- Covers a robot vacuum's brush roller, leads its air to the bin and lets it follow the floor.
- Datum: floor under the roller's middle; x left, y rearward, z up.
- Roller: 42 mm diameter, 192 mm long, axis at z = 21.
- Chassis: 6.2 mm slots at y = 87, z = 19, in plates from x = ±81.4 to ±84.6. Battery bay's skirt out to x = ±76.7, from y = 70.5 rearward. Swing 3° up, 1.4° down. Stops: a rib at z = 50.1, x = 70; the cover at z = 13, beyond x = 113.5.
- Bellows: opening 64 × 15 mm at y = 17, z = 60.
- Gear case: face at x = -106, 20.4 mm boss on the axis, screws at y = ±17, z = 42.
- Idle bearing cap: 14.1 mm square, x = 98 to 105.7.
- Guard: rim at z = 12; 5 mm hooks at x = ±99 in front; sprung bolts at x = ±91, y = 30, underside z = 6.8; comb at y = 21.1 to 22.4, its ends' top at z = 14.
- Load: 39 N on a sill.
- 100,000 a year.

One ABS moulding joins hood, air channel and swing arms, so the roller, its drive and its duct move together. Walls are mostly 2 mm.

The hood's inside lies 1.5 mm above the roller and follows it with rounded corners. A channel rises from it to the bellows' opening. Two arms reach back to 6 mm trunnions; at the roller, 87 mm away, 3° is 4.6 mm of rise and 1.4° is 2.1 mm of fall. The chassis's upper stop lies off the middle. Alone it would let a sill under the roller's right end put about 39 N on each trunnion. Over 47 mm that bends an arm, 3.4 × 7.6 mm, with 1,830 N mm or 56 MPa; ABS yields at about 40. So the hood carries a second stop at x = -48: a rib 2.9 mm high, which meets the chassis's roof, at z = 53, after the same 4.6 mm of rise. The trunnions sit 166 mm apart, so 39 × 48 / 166 = 11.3 N is left on each, which is 530 N mm or 16 MPa. The roof takes the 39 N on a strip 20 mm wide and 2 mm thick between two openings; arms and strip must be tested together. On the left the hood's top meets the chassis's rib, and a lug meets the lower stop.

Windows in the front wall take the guard's hooks. Two hanging hooks catch its bolts. A saddle holds the idle cap, and a notch, open below, makes room for the drive's boss.

The mould opens vertically. Slides form the mouth, the front windows and the gear case's screw holes. Steps where the mould's halves meet lean 3.5°.

The model, in FreeCAD:

```python
"""Roller housing. Swings on its trunnions; hidden by the guard. The origin lies on the floor, 97 behind the roller's middle"""

import math
import FreeCAD as App
import Part
from FreeCAD import Vector

DRAFT = 0.6
WALL = 2
SHUT_OFF = 3.5  # degrees by which an opening leans where the mould's halves meet in it
SIDES = (1, -1)  # left, right
PILOT = 2.3
BELLY = 11
BAY = (-74.7, 74.7, -24.5, 45.5)
ROLLER_Y = -97
ROLLER_Z = 21
FRAME = (-106, 112, -121.8, -57)
GUARD_Z, FRAME_Z, TUNNEL_REAR, TUNNEL_TOP = 3, 12, -70, 45.5
ROOF = 53  # the chassis's, over the hood
MOUTH, MOUTH_Y, CHIMNEY_Y = (-32, 32, 52.5, 67.5), -80, -99  # the way to the bin
FLOAT_Y = -10
FLOAT_Z = 19
FLOAT_X = 79
FLOAT_DOWN = 1.4
LATCH_Y = -67
HOOK_WINDOW = (88.8, 93, LATCH_Y - 3.3, LATCH_Y + 3.3)  # over the hook for a latch
TAB_X = 99
LUG_HALF = 5
CASE_X = FRAME[0]
CASE_SCREWS = [(ROLLER_Y + s * 17, 42) for s in SIDES]


def rect(x0, x1, y0, y1, r=0):
    return poly((x0, y0, r), (x1, y0, r), (x1, y1, r), (x0, y1, r))


def poly(*points):
    """A polygon; a third number rounds that corner, which must be square."""
    corners = [Vector(p[0], p[1], 0) for p in points]
    bends = []
    for i, p in enumerate(corners):
        r = points[i][2] if len(points[i]) == 3 else 0
        u = (corners[i - 1] - p).normalize() * r
        v = (corners[(i + 1) % len(corners)] - p).normalize() * r
        bends.append((r, p + u, p + (u + v) * (1 - math.sqrt(0.5)), p + v))
    edges = []
    for (r, first, middle, last), following in zip(bends, bends[1:] + bends[:1]):
        if r:
            edges.append(Part.Arc(first, middle, last).toShape())
        edges.append(Part.LineSegment(last, following[1]).toShape())
    return Part.Wire(edges)


def slot(a, b, width):
    a, b = Vector(a[0], a[1], 0), Vector(b[0], b[1], 0)
    u = (b - a).normalize() * (width / 2)
    n = Vector(-u.y, u.x, 0)
    return Part.Wire([Part.Arc(a + n, a - u, a - n).toShape(),
                      Part.LineSegment(a - n, b - n).toShape(),
                      Part.Arc(b - n, b + u, b + n).toShape(),
                      Part.LineSegment(b + n, a + n).toShape()])


def both(shape):
    return [shape, shape.mirror(Vector(0, 0, 0), Vector(1, 0, 0))]


def prism(x0, x1, y0, y1, start, end, draft=DRAFT, r=0):
    """The rectangle at its full size at start, drawn along Z to end and narrowing by the draft."""
    inset = abs(end - start) * math.tan(math.radians(draft))
    full = rect(x0, x1, y0, y1, r)
    full.translate(Vector(0, 0, start))
    narrow = rect(x0 + inset, x1 - inset, y0 + inset, y1 - inset, r - inset if r else 0)
    narrow.translate(Vector(0, 0, end))
    return Part.makeLoft([full, narrow], True, True)


def block(wire, start, end, along="Z"):
    """No draft. Profiles are (x, y) across Z, (y, z) across X, (x, z) across Y."""
    way, turn = {"Z": (Vector(0, 0, 1), App.Rotation()),
                 "X": (Vector(1, 0, 0), App.Rotation(Vector(1, 1, 1), 120)),
                 "Y": (Vector(0, 1, 0), App.Rotation(Vector(1, 0, 0), 90))}[along]
    face = Part.Face(wire)
    face.Placement = App.Placement(way * start, turn)
    return face.extrude(way * (end - start))


def tunnel(within):
    """The roller's hood, or with a wall's thickness the room under it."""
    x0, _, y0, _ = FRAME
    top, y0, y1 = TUNNEL_TOP - within, y0 + within, TUNNEL_REAR - within
    arch = poly((y0 - 0.05, 5), (y1 + 0.05, 5), (y1 + 0.05, top, 24 - within), (y0 - 0.05, top, 24 - within))
    return prism(x0 + within, 108 - within, y0, y1, FRAME_Z, top + 1).common(block(arch, -120, 120, "X"))


def chimney(within):
    """From the hood up to the mouth; its upper part stands forward to leave the bellows its length."""
    half, rear, upper, top = MOUTH[1] + 4 - within, TUNNEL_REAR + 0.5 - within, MOUTH_Y - within, MOUTH[3] + 4.2 - within
    step = poly((rear + 1, 38 - within / 2), (upper + 0.15, 46.5 - within / 2), (upper - 0.12, top + 1), (rear + 1, top + 1))
    shaft = prism(-half - 0.5, half + 0.5, CHIMNEY_Y + within, rear, FRAME_Z, top, 0.5, 2 - within / 2)
    return shaft.cut(block(step, -50, 50, "X"))


def roller_housing_openings():
    """The mouth, the windows for the guard's hooks and the gear case's screw holes."""
    mouth = block(rect(*MOUTH, 3), MOUTH_Y - 4, -40, "Y")
    windows = both(block(rect(TAB_X - 3, TAB_X + 3, FRAME_Z + 3, FRAME_Z + 7), FRAME[2] + 2.6, -150, "Y"))
    screws = [Part.makeCylinder(PILOT / 2, CASE_X + 8.5 + 140, Vector(-140, y, z), Vector(1, 0, 0)) for y, z in CASE_SCREWS]
    return [mouth] + windows + screws


housing = tunnel(0).fuse(
    [block(rect(*FRAME), FRAME_Z, FRAME_Z + WALL), chimney(0)]
    + [prism(CASE_X, CASE_X + 10, y - 3, y + 3, FRAME_Z, z + 3) for y, z in CASE_SCREWS]
    + both(prism(FLOAT_X - 1.4, FLOAT_X + 2.2, TUNNEL_REAR - 3, FRAME[3], FRAME_Z + 1, FLOAT_Z + 4))
).removeSplitter()
housing = housing.cut(tunnel(WALL)).cut(chimney(WALL))

# arms with their webs and trunnions, and the lug that lands on the bottom cover
web = poly((FLOAT_X, FRAME[3]), (FLOAT_X - 1.4, FRAME[3]), (FLOAT_X - 6, FRAME[3] + 8), (FLOAT_X, BAY[2] - 1))
added = both(block(web, FLOAT_Z - 1, FLOAT_Z + 1))
for s in SIDES:
    added.append(block(slot((FRAME[3], FLOAT_Z), (FLOAT_Y, FLOAT_Z), 7.6), s * (FLOAT_X - 1.3), s * (FLOAT_X + 2.1), "X"))
    added.append(Part.makeCylinder(3, 5.6, Vector(s * FLOAT_X, FLOAT_Y, FLOAT_Z), Vector(s, 0, 0)))
lug = BELLY + WALL + (FLOAT_Y - ROLLER_Y + LUG_HALF) * math.tan(math.radians(FLOAT_DOWN))
added.append(block(rect(107, 117.5, ROLLER_Y - LUG_HALF, ROLLER_Y + LUG_HALF), lug, lug + 3))
added.append(block(rect(107, FRAME[1], ROLLER_Y - LUG_HALF, ROLLER_Y + LUG_HALF), FRAME_Z, lug))
# the right upper stop: it meets the chassis's roof as the hood's top meets the rib on the left
added.append(prism(-49, -47, ROLLER_Y - 2, ROLLER_Y + 6, TUNNEL_TOP - 1, ROOF - 4.6))
housing = housing.fuse(added).removeSplitter()

# saddle for the idle cap, notch for the drive, ribs over the comb
saddle = prism(103, 107, ROLLER_Y - 11, ROLLER_Y + 11, 44, FRAME_Z, 0.5).common(tunnel(1))
housing = housing.fuse(saddle).removeSplitter()
housing = housing.cut(prism(102, 106, ROLLER_Y - 7.2, ROLLER_Y + 7.2, FRAME_Z, ROLLER_Z + 7.05, 0.5))
housing = housing.cut(block(slot((ROLLER_Y, ROLLER_Z), (ROLLER_Y, 0), 20.8), CASE_X - 1, CASE_X + 3, "X"))
rib = prism(88.5, 90.5, -75.5, TUNNEL_REAR - 1, 36, FRAME_Z + 2.2).common(tunnel(1))
housing = housing.fuse(both(rib)).removeSplitter()

# hooks for the guard's latches
housing = housing.cut(both(prism(*HOOK_WINDOW, FRAME_Z, FRAME_Z + 30, -DRAFT)))
hook = poly((93, FRAME_Z), (92.9, GUARD_Z + 3.6), (89.2, GUARD_Z + 3.6), (89.2, GUARD_Z + 3.3), (89.9, GUARD_Z + 2.1), (95.4, GUARD_Z + 2.1), (95.5, FRAME_Z))
hook = block(hook, LATCH_Y - 4, LATCH_Y + 4, "Y").common(prism(-100, 100, *HOOK_WINDOW[2:], FRAME_Z, GUARD_Z, SHUT_OFF))
housing = housing.fuse(both(hook)).removeSplitter()
housing = housing.cut(roller_housing_openings())

result = housing.removeSplitter()
Part.show(result)
```
